A floor robot's battery lies in a bay with a screwed door below. The pack is shrink-wrapped and varies a little in height; without support it would rattle. This piece takes up the space.

- Pack: 74 x 69 x 19 mm, 215 g, with its four 69 mm edges rounded to 9 mm.
- Gap from pack to door: 2 mm nominal.
- It stays on the door when the owner changes the pack.
- It must hold the pack up against the bay's roof while the robot runs, without bulging the door.
- Room on the door: 74 x 69 mm.
- Indoors, with a warm pack while charging.
- One in each robot, 60,000 a year.

Foam suits a gap that varies, because its force changes little with the squeeze. A moulded rib would either rattle or push the door out.

At 3 mm thick it is squeezed by a third in the nominal gap, so it still touches if the pack comes out a few tenths low. It measures 60 x 50 mm, or 3,000 mm², and so bears on the flat middle of the pack and barely reaches the rounded edges. With a soft grade that gives 4 kPa at this squeeze, it presses with 12 N. The pack weighs 2.1 N, so it stays put on rough floors, and the door hardly feels the load. A carton drop will flatten the foam, and then the door takes the shock.

It is cut from sheet on a steel-rule die and bonded to the door. Corners of 3 mm keep it from peeling when the door is off and gets handled; the pack is already in the bay when the door closes, and doesn't slide over the foam.

CAD program (FreeCAD, mm):

```python
"""Battery pad."""

import FreeCAD as App
import Part
from FreeCAD import Vector


def rect(x0, x1, y0, y1, z0, z1, r):
    """Upright box from z0 to z1 with its four vertical edges rounded."""
    box = Part.makeBox(x1 - x0, y1 - y0, z1 - z0, Vector(x0, y0, z0))
    corners = [e for e in box.Edges if e.BoundBox.ZLength > (z1 - z0) / 2]
    return box.makeFillet(r, corners)


foam = rect(-30, 30, -25, 25, 0, 3, 3)

result = foam
Part.show(result)
```
